- Closes the top of a round furnace casing and carries the retort that hangs in it. It comes off for relining.
- All positions are from the furnace axis, azimuths anticlockwise from above.
- Below: shell Ø1450 x 8 and, flush inside it, a rim of bore Ø1340 with 12 M10 threads on R692, from 15°. Lining 3 mm beneath blocks all access.
- Above: retort flange Ø1080 with six M8 screws on R528, from 0°, reaching 10 mm in. Its Ø926 neck passes through.
- Also above: a collar, Ø1110 outside; a 40 mm square buffer stand at R590, 90°; a guide post's foot at R600, 70°, with two M10 bolts 90 apart tangentially.
- Load: 1.3 t of retort, charge and lid plus 2.7 kN from the lid's cylinder, 16 kN in all. A lid swung hard pushes the stand outward with about 4 kN, 185 mm up.
- 60 a year.

The ring has to bridge from the casing's rim to a flange 130 mm further in, and still unbolt.

It is 12 mm S235 plate, laser-cut; the threads are drilled and tapped afterwards. Treated as separate radial strips, it sees 16 kN / (2π x 670) x 130 = 490 N mm per mm, and 6 x 490 / 12² = 20 MPa. So this load doesn't set the thickness. The threads do: the M8 screws reach 10 mm in and must end short of the lining. The flange's and the post's threads are cut in the ring itself, because no nut could be held underneath.

The Ø944 bore leaves 9 mm all round the neck, so the retort can be lowered through it. The outside is flush with the shell. Twelve Ø12 holes give the M10 bolts 1 mm all round for the scatter of a welded rim.

The buffer's push makes 4 kN x 185 mm = 740 N m at the stand's foot. What that does to the plate is still to be tested.

The model, in build123d:

```python
"""Top ring."""

from build123d import *

SHELL_R = 725
TOP_T, TOP_IN = 12, 472
TOP_BOLT_D, TOP_BOLT_R, TOP_BOLTS, TOP_BOLT_A = 10, 692, 12, 15
FLANGE_SCREW_D, FLANGE_SCREW_R, FLANGE_SCREWS = 8, 528, 6
POST_R = 600
POST_A = 70
POST_BOLT_D = 10
POST_BOLTS = 90
COARSE = {6: 7, 8: 10, 10: 12}
CUT = Mode.SUBTRACT


def at(z, azimuth=0, r=0, side=0):
    """A place round the furnace's axis, with x pointing outward."""
    return Rot(0, 0, azimuth) * Pos(r, side, z)


def ring(outer, inner, height):
    with BuildPart() as piece:
        with BuildSketch():
            Circle(outer)
            if inner:
                Circle(inner, mode=CUT)
        extrude(amount=height)
    return piece.part


with BuildPart() as top:
    add(ring(SHELL_R, TOP_IN, TOP_T))
    with PolarLocations(TOP_BOLT_R, TOP_BOLTS, TOP_BOLT_A):
        Hole(COARSE[TOP_BOLT_D] / 2)
    with PolarLocations(FLANGE_SCREW_R, FLANGE_SCREWS):
        Hole(FLANGE_SCREW_D / 2)  # tapped for the retort
    with Locations(at(0, POST_A, POST_R)), GridLocations(1, POST_BOLTS, 1, 2):
        Hole(POST_BOLT_D / 2)  # and for the guide post

result = top.part
```
